- A sloping control panel on top of a pump bay's door, on a wet acid bench. It carries four air push buttons in two pairs: rinser and start, pump and timer.
- Datum: the door's left edge x = 0; the top front edge of its face y = 0, z = 0.
- The door is 12 mm PP, 401 mm wide, and mitred along its top. From there the panel rises rearward at 30°.
- A fixed wall stands behind, its face at y 102, from z 30 upward. The shut door must clear it.
- A latch hook stands close under the panel from x 194 to 207.
- Buttons: M32 necks 26 mm long; nuts 7 mm high and 46 mm across corners; legend plates 64 wide, 84 high, 1.5 thick.
- Wet gloves press with up to 30 N. Hydrofluoric acid may drip on it.
- 40 a year.

Four buttons must fit on a slope that ends just short of a fixed wall. I rout the ledge from 12 mm PP, mitre its front edge at 30° to match the door, and weld the two.

- **Depth:** 110 mm up the slope. The lower rear corner then stops 0.7 mm before the wall; at 111 mm it would strike.
- **Holes:** 32.5 mm, for the M32 necks, at x 51, 129, 274 and 352. Within a pair the legend plates are 14 mm apart. The wide middle keeps every nut over 40 mm from the latch hook.
- **Height of the row:** 46 mm up the slope, so the plates lie between 4 and 88 mm.
- **Thickness:** plate, sheet and nut take 20.5 mm of the 26 mm neck. A 30 N press gives 30 × 46 = 1380 N mm at the front edge, or 0.7 MPa in a strip as wide as the 78 mm pitch.

CAD program (build123d, mm):

```python
"""Right button ledge."""

from math import radians, tan
from build123d import *

T = 12  # white PP sheet
BASE_Y = 105
KNEE_Z = 330
TRAY_Z = 868
SLOPE = 30
MITRE = T * tan(radians((90 - SLOPE) / 2))
PANEL_Y = (3, 3 + T)
LEDGE_L = 110
OUTER_FIN = ((518, 530), (0, BASE_Y), (KNEE_Z, TRAY_Z))
INNER_FIN = ((101, 113), (0, 186), (450, TRAY_Z))
BAY = (INNER_FIN[0][1], OUTER_FIN[0][0])
DOOR_GAP = 2
DOOR = ((BAY[0] + DOOR_GAP, BAY[1] - DOOR_GAP), PANEL_Y, (462, 780))
BUTTON_UP = 46
BUTTON_NECK = 32
BUTTON_X = (166, 244, 389, 467)


def mid(ends):
    return (ends[0] + ends[1]) / 2


def size(ends):
    return ends[1] - ends[0]


def outline(*points, mode=Mode.ADD):
    turning = sum(a[0] * b[1] - a[1] * b[0] for a, b in zip(points, points[1:] + points[:1]))
    Polygon(*(points if turning > 0 else points[::-1]), align=None, mode=mode)


def ledge(ends, length, *drilled):
    """A sloping ledge, from the middle of its mitred front edge; its face is z = 0."""
    with BuildPart() as part:
        with BuildSketch(Plane.YZ):
            outline((0, 0), (MITRE, -T), (length, -T), (length, 0))
        extrude(amount=size(ends) / 2, both=True)
        for d, points in drilled:
            with Locations(*[(x - mid(ends), y) for x, y in points]):
                Hole(d / 2)
    return part.part


result = ledge(DOOR[0], LEDGE_L, (BUTTON_NECK + 0.5, [(x, BUTTON_UP) for x in BUTTON_X]))
```
